Background: the load-bearing root of a driven finger in a hand prosthesis. The same piece serves index and middle finger, 600 a year. Datum is the knuckle axis, X along the finger, Z to its back.

Requirements:
- Turns between fork cheeks 11.4 mm apart on a 4 mm pin, in two pressed bronze bushes, 5.5 mm outside and 4 mm long.
- A link pulls on a 3 mm pin at X 8.5, Z -6.2. Its eye is 5.2 mm wide and 6.3 mm high; the link runs back under the knuckle.
- A hollow plastic fingertip is bonded on from X 35.5. It is 16 mm across there and bends toward the palm; the joint may reach X 50.
- Grip: 35 N at the pad, 80 mm from the axis.
- Key pinch: 60 N from the side at X 74, Z -25.
- Low mass matters, since the finger is swung at every grip.

Grip puts 35 × 80 = 2,800 N mm on this piece, and the link answers with some 300 N close to the pivot. Milled 7075 carries that in a slim shape.

The root is 11 mm wide, which leaves 0.2 mm a side in the fork and room for both bushes. A pocket 5.4 mm wide takes the link's eye, and a slot under the hub lets the link run back.

From 14.5 mm on, the bone is only 6 mm wide and about 9.8 mm high, because grip bends it in its height. A tapered window takes metal from the middle, where that bending does little. Key pinch bends it sideways, though: near X 19 about 60 × 55 = 3,300 N mm act on two strips with 5 mm of height between them, some 110 MPa. It also twists the bone with 60 × 25 = 1,500 N mm. The strips lie about 7 mm apart, so at worst they take this as 210 N each, in opposite directions. Near X 19, 6 mm from the window's middle, that puts 210 × 6 = 1,260 N mm on the lower strip, which is 2.7 mm high: 80 MPa more. Together this is up to 190 MPa, and more at the window's corners. That wants a life test.

A tang, 13 by 6.5 mm, droops by 10° to follow the fingertip's bend and gives the bond its area. A 5 mm cross hole opens the root ahead of the pivot.

The model, in CadQuery:

```python
"""Finger bone. The metal root of the index and middle fingers."""

import math
import cadquery as cq

PRESS = 0.02
LINK_PIN = 3
BUSH_D = 5.5


def polar(r, angle):
    return r * math.cos(math.radians(angle)), r * math.sin(math.radians(angle))


LEVER = polar(10.5, 36)
ROOT_W = 11
LINK_SLOT = 5.4
BONE_L = 35.5
BONE_W = 6
BONE_ROOT_L = 14.5
BONE_HUB_R = 5
TANG = (13, 6.5)
TANG_DROOP = 10
TANG_FILLET = 1.5
BONE_HOLE = (5, (8, 0.6))
LINK_EYE_R = 3.2


def outline(wp, corners):
    """A polygon; a corner's third number is its radius."""
    for i, corner in enumerate(corners):
        at, r = cq.Vector(*corner[:2]), corner[2] if len(corner) > 2 else 0
        back = (cq.Vector(*corners[i - 1][:2]) - at).normalized()
        on = (cq.Vector(*corners[(i + 1) % len(corners)][:2]) - at).normalized()
        half = back.getAngle(on) / 2
        start = at + back * (r / math.tan(half))
        wp = wp.lineTo(start.x, start.y) if i else wp.moveTo(start.x, start.y)
        if r:
            middle = at + (back + on).normalized() * (r / math.sin(half) - r)
            end = at + on * (r / math.tan(half))
            wp = wp.threePointArc((middle.x, middle.y), (end.x, end.y))
    return wp.close()


def bore(d, spot=(0, 0)):
    return cq.Workplane("XZ").center(*spot).circle(d / 2).extrude(ROOT_W, both=True)


(x, z), r = LEVER, BONE_HUB_R
shoulders = [(BONE_L - 3, -4.8), (BONE_L, -1.8), (BONE_L, 3), (BONE_L - 2, r)]
bone = outline(
    cq.Workplane("XZ"),
    [(-r, r, r), (-r, -3.2, r), (x - 2.5, -z - 3.8, 4), (x + 4, -z - 3.8, 4), (19, -4.8, 6), *shoulders],
).extrude(ROOT_W / 2, both=True)

# The end of a finger's bone, seen from the side.
tang = outline(
    cq.Workplane("XZ", origin=(BONE_L, 0, 0.6)).transformed(rotate=(0, 0, -TANG_DROOP)),
    [(-2, TANG[1] / 2), (TANG[0], TANG[1] / 2, 2), (TANG[0], -TANG[1] / 2, 2), (-2, -TANG[1] / 2)],
).extrude(ROOT_W / 2, both=True)

# The hollow corners, in which a cutter leaves its radius.
bone = (
    bone.union(tang)
    .edges("|Y")
    .edges(cq.selectors.BoxSelector((BONE_L - 1.5, -1, -3.5), (BONE_L - 0.2, 1, 4.6)))
    .fillet(TANG_FILLET)
)

window = outline(
    cq.Workplane("XZ"),
    [(16.5, 2.8, 2.4), (16.5, -2.8, 2.4), (BONE_L - 2.5, -0.6, 1.4), (BONE_L - 2.5, 2.4, 1.4)],
).extrude(ROOT_W, both=True)
bone = bone.cut(window)

for k in (-1, 1):
    side = cq.Workplane("XY").box(60 - BONE_ROOT_L, ROOT_W - BONE_W / 2, 40, centered=(False, True, True))
    bone = bone.cut(side.translate((BONE_ROOT_L, k * (ROOT_W + BONE_W / 2) / 2, 0)))

room = LINK_EYE_R + 1.3
link_room = (
    cq.Workplane("XY", origin=(x, 0, -20))
    .rect(2 * room, LINK_SLOT)
    .extrude(20 + LINK_EYE_R + 0.4 - z)
    .edges("|Z")
    .fillet(1.6)
)
link_slot = cq.Workplane("XY", origin=(-r, 0, -20)).box(
    x + r, LINK_SLOT, 20 + 0.3 - r, centered=(False, True, False)
)
bone = bone.cut(link_room).cut(link_slot)

bone = bone.cut(bore(BUSH_D)).cut(bore(*BONE_HOLE)).cut(bore(LINK_PIN - PRESS, (x, -z)))

result = bone
```
